Safety warnings for a roof anchor have to stay readable on its painted square tube, in three languages. Each language needs a flat panel of at least 125 x 25 mm. The tube is 38.1 mm square with corners of 4.8 mm radius, and about 440 mm of its length is free. Its underside lies close to the timber and can't be read in use. Expect rain, sawdust, gloves and -30 to 60 °C. One is needed per anchor, 3,000 a year.

With the underside hidden, three faces are left for three languages, so one piece of film wraps over the front, the top and the back. Between the rounded corners each face has a flat 28.5 mm high, which takes a 25 mm panel. The label is 150 mm long.

It ends 33.3 mm down the front and the back, where the lower corners begin, so no edge has to hold on a curve there.

The film is self-adhesive PET, 0.2 mm thick. PET stands the rain and the heat, and film this thin follows a 4.8 mm corner. A riveted metal plate would need holes in a loaded tube and would cover only one face. The blank is a plain rectangle, about 101 x 150 mm, cut on a steel-rule die.

The part in CadQuery (millimetres):

```python
"""Label."""

import cadquery as cq

BAR = 38.1
BAR_R = 4.8
LABEL_L = 150
LABEL_T = 0.2
LABEL_DROP = BAR - BAR_R  # down the front, and likewise down the back

bar = (
    cq.Workplane("XY", origin=(0, 0, -LABEL_DROP))
    .box(LABEL_L, BAR, LABEL_DROP, centered=(True, True, False))
    .edges("|X and >Z")
    .fillet(BAR_R)
)

label = (
    cq.Workplane("XY", origin=(0, 0, -LABEL_DROP))
    .box(LABEL_L, BAR + 2 * LABEL_T, LABEL_DROP + LABEL_T, centered=(True, True, False))
    .edges("|X and >Z")
    .fillet(BAR_R + LABEL_T)
    .cut(bar)
)

result = label
```
